I need the top cover for the robot's air outlet, the highest thing on the machine; 100 a year. Below it is a shallow dish, and its upper edge is our datum plane: 342 mm across, centred on the axis. The cover should close over that edge with a small even gap.

Air rises through a 160 mm opening in the dish's floor, 25 mm below datum, turns round inside the cover and leaves downward through vents 112 to 146 mm from the axis, 360 m³/h in all. Give it room to turn. Four 14 mm posts, 135 mm from the axis, are to be bonded inside and carry the cover. UV light from below strikes the inside, and none may come through. The robot's height limit leaves 115 mm above datum. It gets wiped, so nothing on top that holds dust or water.

A plain round hood without any hole is about the easiest thing to vacuum form, so it is 3 mm ABS on a simple tool, trimmed at its lower edge.

That edge is 351 mm across outside and 345 mm inside. It reaches 1 mm below the dish's rim and clears it by about 1.3 mm all round. The side wall leans in by 3°, which releases the part from the tool. Above it a 45° bevel leads to a flat top, 115 mm over the datum, with radii of 14 and 22 mm so that the sheet is not thinned at the corners and a cloth runs over them.

Inside there are 137 mm over the dish's floor. Round the 160 mm opening that gives π × 160 × 137 = 690 cm², more than three times the opening's own 200 cm², so the air turns with little loss. The cover is painted inside as well as out, to stop the UV and protect the ABS.

The part in build123d (millimetres):

```python
"""Cap dome. z is the height above the floor on which the robot stands; the datum, the dish's upper edge, is at z = 1385."""

from build123d import *

WALL = 3  # formed ABS covers
CAP = [(178, 1340, 0), (173, 1433, 14), (106, 1500, 22), (-20, 1500, 0), (-20, 1340, 0)]
CAP_LOW = 1384


def outline(corners, inset=0):
    """A face through (x, y, corner radius), drawn in by inset."""
    with BuildSketch() as face:
        points = [c[:2] for c in corners]
        turn = sum(a[0] * b[1] - b[0] * a[1] for a, b in zip(points, points[1:] + points[:1]))
        Polygon(*(points if turn > 0 else points[::-1]), align=None)
        for x, y, radius in corners:
            if radius:
                fillet(face.vertices().sort_by_distance((x, y, 0))[0], radius)
        if inset:
            offset(amount=-inset, kind=Kind.INTERSECTION)
    return face.sketch


def turned_body(profile, inset):
    """A cover of revolution about z."""
    with BuildPart() as body:
        with BuildSketch(Plane.XZ):
            add(outline(profile, inset))
            split(bisect_by=Plane.YZ)
        revolve(axis=Axis.Z)
    return body.part


def keep(x=(-999, 999), y=(-999, 999), z=(-999, 1999)):
    """Trims the piece that is being built to a box."""
    with Locations((x[0], y[0], z[0])):
        Box(x[1] - x[0], y[1] - y[0], z[1] - z[0], align=Align.MIN, mode=Mode.INTERSECT)


with BuildPart() as dome:
    add(turned_body(CAP, 0))
    keep(z=(CAP_LOW, 1999))
    add(turned_body(CAP, WALL), mode=Mode.SUBTRACT)

result = dome.part
```
